This pin joins a leg, or the ram that swings it, to the hull of an amphibious craft. It is pushed in from a dry compartment through two bosses, with a flooded space between them.

Datum: the dry face of the entry boss.
- Both bosses are bored 40 mm H8. They fill 0 to 27 mm and 254 to 281 mm. The leg's or ram's eye fills nearly all the room between.
- Each boss holds an O-ring, which stands in to 38.8 mm diameter before the pin arrives. The pin must not cut it.
- A 6.35 mm keeper plate is bolted flat on the datum face, its straight edge 14.1 mm from the axis. It must stop the pin from sliding and turning.
- Load: 81 kN across the middle.
- After years in salt water it must come out on the entry side, pulled from its far end.
- 96 a year.

Salt water and a seal that lies on the surface point to stainless 316, turned and then ground to 39.95 mm.

A 24 mm bore goes right through, so a draw bar can reach the far end and pull. The wall that remains has 801 mm² of section. In double shear 81 kN gives about 50 MPa, and since the eye fills the gap the pin hardly bends.

The far end tapers by 1.8 mm in radius over 5 mm, about 20°. Its tip is 36.35 mm across, enters inside the relaxed O-ring and opens it gently.

At the entry end the pin stands 15 mm out of the boss. A slot 6.6 mm wide is milled across one side there, down to a flat 14 mm from the axis. The keeper's edge drops into it and holds the pin both lengthwise and against turning, with no thread or circlip to corrode.

The part in OpenSCAD (millimetres):

```openscad
// Hull pin. Hollow, so that a draw bar pulls it; z = 0 is the face that its keeper lies on, and only its nose and its ground length pass a seal.

$fn = 96;

T6 = 6.35;
TRUNK_W = 240;
PIN_D = 40;
PIN_BORE = 24;
PAD_T = 14;
KEEPER_FLAT = 14;
KEEPER_SLOT = [-0.1, T6 + 0.15];
PIN_END = 15;
PIN_PLAY = 0.05;
PIN_NOSE = [1.8, 5];
PIN_SPAN = TRUNK_W + 2 * (T6 + PAD_T);

r = (PIN_D - PIN_PLAY) / 2;
bore = PIN_BORE / 2;

// A block between the pairs x, y and z.
module block(x, y, z) {
    translate([x[0], y[0], z[0]])
        cube([x[1] - x[0], y[1] - y[0], z[1] - z[0]]);
}

module pin() {
    difference() {
        rotate_extrude()
            polygon([
                [bore, -PIN_SPAN],
                [r - PIN_NOSE[0], -PIN_SPAN],
                [r, PIN_NOSE[1] - PIN_SPAN],
                [r, PIN_END - 1],
                [r - 1, PIN_END],
                [bore, PIN_END]
            ]);
        block([-PIN_D, PIN_D], [KEEPER_FLAT, PIN_D], KEEPER_SLOT);
    }
}

pin();
```
